A brake resistor lies flat on a metal base under a circuit board and must be connected to it, carrying pulses of 1.8 A. Measured from its fixing hole at the level of its seat, the case's end face is 15.4 away, with the terminals leaving it centred 2.8 up; the board's underside is 10 up and its top 11.6, with two 2 mm holes 10.16 apart and 19.8 from the fixing hole. The board is lowered over the terminals, the base closes off the joint from below, and 1,000 pairs are needed a year.

The connection has to leave level, turn up and come out where an iron can reach it. Each lead is a copper strip 1.4 wide and 0.8 thick, stamped, bent once and tinned.

It runs 3 mm straight out of the case before the bend starts, which leaves room to clamp it there so that the bending force doesn't reach the moulding. The inside radius is 1, a little over the thickness. The upright part then stands in the middle of its hole.

The section's diagonal is 1.61 in a 2 mm hole, which leaves about 0.2 at each corner when the board comes down. The tip stands 1.8 above the board, so solder can be fed round it from the top. At 1.1 mm² the copper is far larger than 1.8 A needs; a thinner strip would be knocked out of line more easily while the board is fitted.

The part in FreeCAD (millimetres):

```python
"""Brake resistor leads. They leave the case level and are bent up through the board."""

import math

import FreeCAD as App
import Part
from FreeCAD import Vector

SHEET = 2
BOARD_T = 1.6
BOARD_Z = 12
BOARD_TOP = BOARD_Z + BOARD_T
BRAKE_L = 20.7
BRAKE_HOLE_IN = 5.3
BRAKE_PITCH, BRAKE_REACH, BRAKE_LEAD_W, BRAKE_LEAD_T, BRAKE_LEAD_Z, BRAKE_LEAD_R = 10.16, 19.8, 1.4, 0.8, 2.4, 1
BRAKE_PROUD = 1.8


def row(count, pitch):
    return [(k - (count - 1) / 2) * pitch for k in range(count)]


def bent_tab(radius, thickness, length):
    """Section of a strip that leaves the origin along +x and turns square toward -y."""
    outer = radius + thickness
    end = -radius - length
    c = math.sqrt(0.5)
    inner_bend = Part.Arc(Vector(0, 0, 0), Vector(radius * c, radius * c - radius, 0), Vector(radius, -radius, 0))
    outer_bend = Part.Arc(Vector(outer, -radius, 0), Vector(outer * c, outer * c - radius, 0), Vector(0, thickness, 0))
    return Part.Face(Part.Wire([
        inner_bend.toShape(),
        Part.makeLine(Vector(radius, -radius, 0), Vector(radius, end, 0)),
        Part.makeLine(Vector(radius, end, 0), Vector(outer, end, 0)),
        Part.makeLine(Vector(outer, end, 0), Vector(outer, -radius, 0)),
        outer_bend.toShape(),
        Part.makeLine(Vector(0, thickness, 0), Vector(0, 0, 0)),
    ]))


root, knee = BRAKE_L - BRAKE_HOLE_IN, BRAKE_REACH - BRAKE_LEAD_T / 2 - BRAKE_LEAD_R
level = BRAKE_LEAD_Z + BRAKE_LEAD_T

tab = bent_tab(BRAKE_LEAD_R, BRAKE_LEAD_T, BOARD_TOP + BRAKE_PROUD - SHEET - level - BRAKE_LEAD_R)
tab = tab.translated(Vector(0, 0, -BRAKE_LEAD_W / 2)).extrude(Vector(0, 0, BRAKE_LEAD_W))
strip = Part.makeBox(knee - root, BRAKE_LEAD_T, BRAKE_LEAD_W, Vector(root - knee, 0, -BRAKE_LEAD_W / 2))
lead = tab.fuse(strip).removeSplitter()

# Section x runs along +y, section y points down
upright = App.Rotation(Vector(0, 1, 0), Vector(0, 0, -1), Vector(-1, 0, 0), "XYZ")
leads = []
for x in row(2, BRAKE_PITCH):
    place = App.Placement(Vector(x, knee, level), upright)
    leads.extend(lead.transformed(place.toMatrix()).Solids)

result = Part.makeCompound(leads)
Part.show(result)
```
